This beam reaches from a boat's hull to a strut that carries one end of an outrigger float. Its root is welded to a flange 1,175 mm above water, and must leave it squarely, rising at 15°. The strut's axis crosses it 2,748 mm further out and 31 mm above the root, where the beam has to fall at 14° so that the two meet at right angles. A brace of 101.6 mm tube starts 170 mm below the root and 101.6 mm ahead of it, and can be welded alongside from about 1.8 m out. In waves the strut brings 2.4 kN up or down and a twist of up to 1.9 kN m. Keep 0.9 m clear of calm water. Two a year, in salt spray.

Rising at 15° and falling at 14° asks for a total bend of 29°. I make it one gentle arc of 3,800 mm radius in round tube, with 450 mm straight at the root and 880 mm at the tip, so there is no joint along the beam. Round tube also suits the twist.

Alone, the root would see 2.4 kN × 2.75 m = 6.6 kN m. In 101.6 x 4.76 mm tube that is 197 MPa, too much for welded 6061. The brace relieves it. Where the brace joins, about 0.97 m from the strut, 2.3 kN m gives 69 MPa, and the twist adds 28 MPa of shear.

The diameter equals the brace's offset, so the two tubes touch side by side and can be welded along their line of contact. The beam runs on 457 mm past the strut. It has no holes, and is painted after welding.

The part in CadQuery (millimetres):

```python
"""Forward beam. The middle of its root is the origin; x runs out along the root, which rises at 15° in the boat, and y points downward, square to x."""

import math

import cadquery as cq

BEAM_D = 101.6
BEAM_WALL = 4.76
SPAR_ROOT = 450
SPAR_R = 3800
SPAR_ARC = 29
SPAR_TIP = 880

diameter = BEAM_D
wall = BEAM_WALL
angle = math.radians(SPAR_ARC)

path = (
    cq.Workplane("XY")
    .hLine(SPAR_ROOT)
    .tangentArcPoint((SPAR_R * math.sin(angle), SPAR_R * (1 - math.cos(angle))))
    .line(SPAR_TIP * math.cos(angle), SPAR_TIP * math.sin(angle))
)

result = (
    cq.Workplane("YZ")
    .circle(diameter / 2)
    .circle(diameter / 2 - wall)
    .sweep(path)
)
```
